Two pinions, 62° apart round the axis of a robot joint, turn this hollow gear, which turns the next link with up to 250 N m; 300 a year, in grease. The pinions have 12 teeth of module 1, shifted by +0.4 and thinned by 0.04 mm, at 68 mm centres that may err by 0.2 mm; the joint's play is taken out elsewhere, and we can't grind teeth after hardening. Counted from the face of the bearing's inner ring, which has a 55 mm bore and, on 65 mm, eight M5 screws and a 5 mm dowel into the link, the pinions' teeth reach from 10.5 to 24 mm, wheels on their shafts start at 24 mm and reach in to 34 mm from the axis, the housing's floor lies at 9 mm outside a 94 mm hole, and a 40 mm cable guide is pressed through the middle.

At 68 mm centres a 12-tooth pinion calls for 124 teeth, shifted by -0.4. Each pinion passes 125 N m, a tooth force of 125 / 0.062 = 2,016 N, or 155 N on each millimetre of a 13 mm face. That wants a hard case on a tough core, so the gear is hobbed in 16MnCr5 and case-hardened.

The teeth stay as the quench leaves them. I cut them 0.14 mm thin, which gives 0.18 mm of backlash with the pinion and bears 0.25 mm of error in the centres. Only spigot and bore are ground, the spigot to 54.99 mm.

An 80 mm hub drops through the hole in the floor to the bearing. The web is sunk 9.5 mm below the rim's top, so the M5 heads lie clear under the wheels. Outside the hub it is 3.5 mm thick, and 250 N m shears it there with 7 MPa.

The part in CadQuery (millimetres):

```python
"""Output gear. The face of the bearing's inner ring is at z = 1, and the wheels lie toward +z."""

import math
import cadquery as cq

LEAD = 0.5
CLEAR = {2: 2.4, 2.5: 2.9, 3: 3.4, 4: 4.5, 5: 5.5, 6: 6.6, 10: 11, 12: 13.5}
FLOAT_FIT = 0.01
OUTPUT_GEAR = {"module": 1, "teeth": 124, "shift": -0.4, "thinning": 0.14}
MAIN_RING = {"bore": 55, "inner_pcd": 65, "count": 8, "screw": 5}
RING_IN = 1
GEAR_SPIGOT = MAIN_RING["bore"] - FLOAT_FIT
GEAR_WEB_Z = 15
GEAR_FACE = (11.5, 24.5)
GUIDE_D = 40


def polar(r, angle):
    return r * math.cos(math.radians(angle)), r * math.sin(math.radians(angle))


def tip_r(gear):
    return gear["module"] * (gear["teeth"] / 2 + 1 + gear["shift"])


def flank(gear, over=0.0):
    """Radius and half angle of an involute tooth at its root, and at two places up its flank."""
    module, pressure = gear["module"], math.radians(20)
    pitch_r = module * gear["teeth"] / 2
    base, root, tip = pitch_r * math.cos(pressure), tip_r(gear) - 2.25 * module, tip_r(gear) + over
    thickness = module * (math.pi / 2 + 2 * gear["shift"] * math.tan(pressure)) - gear["thinning"]
    rows = []
    for r in (root, (root + tip) / 2, tip):
        roll = math.acos(base / r)
        rows.append((r, math.degrees(thickness / 2 / pitch_r + math.tan(pressure) - pressure - math.tan(roll) + roll)))
    return rows


def tooth_gaps(gear, z0, z1):
    """The gaps to cut into a turned blank; one tooth stands on +x."""
    rows, step = flank(gear, 0.05), 360 / gear["teeth"]
    left, right = [polar(r, half) for r, half in rows], [polar(r, step - half) for r, half in rows]
    gap = (
        cq.Workplane("XY", origin=(0, 0, z0))
        .moveTo(*left[0])
        .threePointArc(left[1], left[2])
        .lineTo(*polar(rows[-1][0] + 0.5, step / 2))
        .lineTo(*right[2])
        .threePointArc(right[1], right[0])
        .close()
        .extrude(z1 - z0)
        .val()
    )
    return cq.Workplane("XY").polarArray(0, 0, 360, gear["teeth"]).eachpoint(lambda loc: gap.moved(loc))


tip, spigot, hole, (z0, z1) = tip_r(OUTPUT_GEAR), GEAR_SPIGOT / 2, GUIDE_D / 2, GEAR_FACE

blank = (
    cq.Workplane("XZ")
    .moveTo(hole + LEAD, RING_IN - 5)
    .lineTo(spigot - LEAD, RING_IN - 5)
    .lineTo(spigot, RING_IN - 5 + LEAD)
    .lineTo(spigot, RING_IN)
    .lineTo(40 - LEAD, RING_IN)
    .lineTo(40, RING_IN + LEAD)
    .lineTo(40, z0 - 1)
    .tangentArcPoint((41, z0), relative=False)
    .lineTo(tip, z0)
    .lineTo(tip, z1)
    .lineTo(54 + LEAD, z1)
    .lineTo(54, z1 - LEAD)
    .lineTo(54, GEAR_WEB_Z + 2)
    .tangentArcPoint((52, GEAR_WEB_Z), relative=False)
    .lineTo(hole + LEAD, GEAR_WEB_Z)
    .lineTo(hole, GEAR_WEB_Z - LEAD)
    .lineTo(hole, RING_IN - 5 + LEAD)
    .close()
    .revolve(360, (0, 0, 0), (0, 1, 0))
)

# screw holes and the dowel hole of the bearing's inner ring
drilled = (
    blank.copyWorkplane(cq.Workplane("XY", origin=(0, 0, GEAR_WEB_Z)))
    .polarArray(MAIN_RING["inner_pcd"] / 2, 180 / MAIN_RING["count"], 360, MAIN_RING["count"])
    .hole(CLEAR[MAIN_RING["screw"]])
    .pushPoints([(MAIN_RING["inner_pcd"] / 2, 0)])
    .hole(5.2)
)

result = drilled.cut(tooth_gaps(OUTPUT_GEAR, *GEAR_FACE))
```
